Four times in each toy dog, 400,000 a year, a leg's hollow peg passes through the trunk's wall, and this part goes on the peg's inner end to keep the leg in and hold its stance at −15, 0 or +15 degrees against 0.25 N m, yet let a child's hand move it. From the peg's axis and end face, the peg offers holes for 2.6 mm screws 5.6 mm above and below, two 2.6 mm holes 6 mm to either side, and a 6.6 × 5.2 mm window that must stay open for a plug. The peg, 18 mm across, turns in an 18.2 mm hole; above and below it the trunk's wall offers a face to bear on, out to a radius of 11.7 mm and 0.3 mm behind the peg's end face. The trunk's annular track faces this part and lies 0.3 mm behind the peg's end face, between radii of 13.5 and 16.5 mm, with V notches 0.5 mm deep and 55 degree flanks centred 63.5 degrees to either side of the top, and others 15 degrees from them; a 70 N sideways pull may act on the wheel, 86 mm below.

Two jobs meet here: a stiff plate must hold the leg, and something springy must click. Acetal does both in one moulding, since it flexes repeatedly and slides well on the ABS track.

The plate is 23.8 mm across. A 2 mm web alone would bend under a splayed leg, so a rim and two upright ribs, all 5 mm high, stiffen it in line with the screws. Pegs of 2.4 mm enter the side holes and carry the holding torque, so the screws needn't.

Round the plate run two bows, 4 mm wide and 1.4 mm thick, each spanning 127 degrees between spokes. A nose at each mid-span is pressed back 0.2 mm in its notch, which removes rattle, and 0.7 mm on the way out. At an estimated 10 N per nose, friction included, 2 × 10 N × 15 mm × tan 66° = 0.67 N m, well over the 0.25 asked.

The model, in FreeCAD:

```python
"""Detent ring. Its plate holds a leg in the socket; its two bows spring along the axis, and their noses click into the trunk's notches."""

from math import radians, tan

import FreeCAD as App
import Part
from FreeCAD import Vector

DRAFT = 0.6  # degrees, in the plug's window only
SLOPE = tan(radians(DRAFT))
CLEAR_D = 2.9
FAR = 90  # takes a bore right through the part
STOP_R = 11.7
SIDES = (1, -1)
ORIGIN, Z_AXIS = Vector(0, 0, 0), Vector(0, 0, 1)

PEG_SCREWS = [(0, 5.6), (0, -5.6)]
PEG_KEYS, PEG_KEY_D, PLUG_WINDOW = [(6, 0), (-6, 0)], 2.6, (6.6, 5.2)  # holes for the detent ring's keys; the window passes the motor lead's plug, 5.8 x 4.5
DETENT_PLATE, DETENT_GAP, DETENT_KEY = 2.8, 0.3, 1.8  # the plate that holds a leg in: its height under the screw, its end play, and its keys
DETENT_WEB, DETENT_RIM, DETENT_RIB, DETENT_RIB_X = 2, 1.6, (2.2, 5), 4.5  # a rim and two upright ribs stiffen the plate
DETENT_R, BOW_W, BOW_T, BOW_SPAN, SPOKE_W = 15, 4, 1.4, 127, 3.6  # two bows, from a spoke at the top to a spoke at each side
DETENT_LIFT = 0.7
DETENT_FLANK = 55
DETENT_NOSES = [90 + s * BOW_SPAN / 2 for s in SIDES]


def detent_wedge(angle, tip, width):
    """A nose of the detent, or its notch: a wedge across the bow that points down to that height."""
    foot = 0.25 + (0.2 - tip) / tan(radians(DETENT_FLANK))
    points = [Vector(DETENT_R - width / 2, y, z) for y, z in ((-foot, 0.2), (foot, 0.2), (0.25, tip), (-0.25, tip))]
    section = Part.Face(Part.makePolygon(points + points[:1]))
    return section.extrude(Vector(width, 0, 0)).rotated(ORIGIN, Z_AXIS, angle)


def rounded_rect(length, width, r, z=0):
    """The outline of a rectangle with round corners, centred on the Z axis."""
    x, y = length / 2 - r, width / 2 - r
    centres = ((x, y), (-x, y), (-x, -y), (x, -y))
    arcs = [Part.makeCircle(r, Vector(cx, cy, z), Z_AXIS, 90 * i, 90 * (i + 1)) for i, (cx, cy) in enumerate(centres)]
    edges = []
    for i, arc in enumerate(arcs):
        edges += [Part.makeLine(arcs[i - 1].Vertexes[-1].Point, arc.Vertexes[0].Point), arc]
    return Part.Wire(edges)


def rounded_post(size, r, low, high, lean=SLOPE):
    """A block with round corners; it has that size at its foot, and draws in toward its head."""
    less = lean * abs(high - low)
    foot = rounded_rect(size[0], size[1], r, low)
    head = rounded_rect(size[0] - 2 * less, size[1] - 2 * less, r - less, high)
    return Part.makeLoft([foot, head], True, True)


r = STOP_R + 0.2

bows = Part.makeCylinder(DETENT_R + BOW_W / 2, BOW_T, ORIGIN, Z_AXIS, 2 * BOW_SPAN)
bows = bows.cut(Part.makeCylinder(DETENT_R - BOW_W / 2, BOW_T))
bows = bows.rotated(ORIGIN, Z_AXIS, 90 - BOW_SPAN)
web = Part.makeCylinder(r, DETENT_WEB)

# spokes, and the seats of the screws
spoke = Part.Face(rounded_rect(BOW_W + 2.6, SPOKE_W, 0.5)).extrude(Vector(0, 0, DETENT_PLATE))
spoke = spoke.translated(Vector(DETENT_R - 1.2, 0, 0))
spokes = [spoke.rotated(ORIGIN, Z_AXIS, a) for a in (90 - BOW_SPAN, 90, 90 + BOW_SPAN)]
seat_y = r - DETENT_RIM + 0.2
seats = Part.makeBox(2 * DETENT_RIB_X, 2 * seat_y, DETENT_PLATE, Vector(-DETENT_RIB_X, -seat_y, 0))

rib_w, rib_h = DETENT_RIB
ribs = [
    Part.makeBox(rib_w, 2 * r, rib_h, Vector(s * DETENT_RIB_X - rib_w / 2, -r, 0)).common(Part.makeCylinder(r - 0.4, rib_h))
    for s in SIDES
]
rim = Part.makeCylinder(r, rib_h).cut(Part.makeCylinder(r - DETENT_RIM, rib_h))
noses = [detent_wedge(a, -DETENT_GAP - DETENT_LIFT, BOW_W - 0.6) for a in DETENT_NOSES]
keys = [Part.makeCylinder(PEG_KEY_D / 2 - 0.1, DETENT_KEY, Vector(x, y, -DETENT_KEY)) for x, y in PEG_KEYS]

ring = web.multiFuse([bows, *spokes, seats, *ribs, rim, *noses, *keys]).removeSplitter()

for x, y in PEG_SCREWS:
    ring = ring.cut(Part.makeCylinder(CLEAR_D / 2, 2 * FAR, Vector(x, y, -FAR)))
ring = ring.cut(rounded_post(PLUG_WINDOW, 0.6, DETENT_PLATE, 0))

result = ring
Part.show(result)
```
